An officer sets a handcuff's double lock by pressing a key tip, 1.8 mm across, into the edge of the case. I need the small part that passes this push through the wall to the lock's sliding bar.

Measure from the wall's inner face, on the hole's axis. The hole is 2.1 mm in diameter and the wall 4.8 mm thick. Inside, the bar's end face stands 0.8 mm from the wall and covers at least 1.3 mm either side of the axis. The room's ceiling is 1.8 mm from the axis and the cheeks are 2.15 mm either side of it. The bar must travel 2.8 mm inward, and on release it pushes the part back out.

The part must not fall out, nor be pressed by a flat surface against the case. The push is 20 N at most. Rain gets in. 100,000 a year.

A headed pin does it with no fastening. The 3.0 mm head sits inside, too big for the 2.1 mm hole, and the closed case keeps it there. At 0.8 mm thick, the head fills the space between wall and bar, so there is no lost motion.

The shank is 1.9 mm, free in its hole by 0.2 mm. It is 4.4 mm long, which leaves its end 0.4 mm below the case's edge: a key tip reaches it, a flat surface does not. Pushed in by 2.8 mm, it still has 1.6 mm of shank in the wall to guide it back.

The shape is a plain head and shank, so it is cold headed from 23MnB4, hardened to 42 HRC and barrel plated with nickel.

The model, in CadQuery:

```python
"""Push pin."""

import cadquery as cq

PUSH_D = 1.9
PUSH_L = 4.4
PUSH_HEAD = 3
PUSH_HEAD_H = 0.8

result = (
    cq.Workplane("XY")
    .circle(PUSH_HEAD / 2)
    .extrude(-PUSH_HEAD_H)
    .union(cq.Workplane("XY").circle(PUSH_D / 2).extrude(PUSH_L))
)
```
